A stack of rings and thin vane sheets surrounds the rotor of a turbomolecular pump, and this last ring closes it at the inlet end. Measured up from the face that rests on two half-round vane sheets, 0.5 mm thick and 118.8 mm across, the housing's 122 mm bore ends in a shoulder at 12.4 mm, and a rubber ring of 113 mm bore and 2.5 mm cord must be squeezed to 1.9 mm under it; below the sheets, the next ring offers a 118.9 mm register, 2 mm high. Rotor blades 112 mm across spin inside at 51,000 rpm, from 4.3 to 9.7 mm up, in high vacuum; the pump is baked at 80 C, and 600 spacers are needed a year.

The spacer has to pinch the vane sheets, centre itself on the ring below and carry the rubber ring. It is turned from thick 6061-T6 tube, which can stay bare in high vacuum.

A 113.6 mm bore keeps 0.8 mm from the blade tips. The body is 10.5 mm high, which puts its upper face 1.9 mm under the housing's shoulder and squeezes the rubber by a quarter. On that face a ridge, 115.6 mm across and 1.4 mm high, stretches the rubber ring by 2.3% and keeps it from slipping into the bore. The ridge ends 0.5 mm below the shoulder, so the clamping force passes through rubber and not metal.

At the bottom a lip of 119 mm bore reaches down 1.8 mm. It shuts in the sheets and overlaps the register by 1.3 mm. The last 0.7 mm of the register stays free, so the flat face presses on the sheets before the lip can land.

CAD program (OpenSCAD, mm):

```openscad
// Top spacer.

$fn = 360;

EDGE = 0.4;
STACK_R = 61;
STACK_PLAY = 0.07;
SPACER_R = 56.8;
SHEET = 0.5;
LIP_R = 59.5;  // each spacer's lip rings the stator halves and nests on the piece below
LIP_H = 1.8;
RIDGE_R = 57.8;  // the stack ring is stretched on the top spacer's ridge
RIDGE_H = 1.4;
LONG_PITCH = 11;
SPACER_OUT = STACK_R - STACK_PLAY;
HEIGHT = LONG_PITCH - SHEET + RIDGE_H;

// From the spacer's top to its lip; z is 0 on the face that it stands on.
TOP_SPACER = [
    [RIDGE_R, HEIGHT],
    [RIDGE_R, HEIGHT - RIDGE_H],
    [SPACER_OUT, HEIGHT - RIDGE_H],
    [SPACER_OUT, -LIP_H],
];
SPACER_LIP = [
    [LIP_R + EDGE, -LIP_H],
    [LIP_R, EDGE - LIP_H],
    [LIP_R, 0],
    [SPACER_R, 0],
];

rotate_extrude()
    polygon(concat([[SPACER_R, HEIGHT]], TOP_SPACER, SPACER_LIP));
```
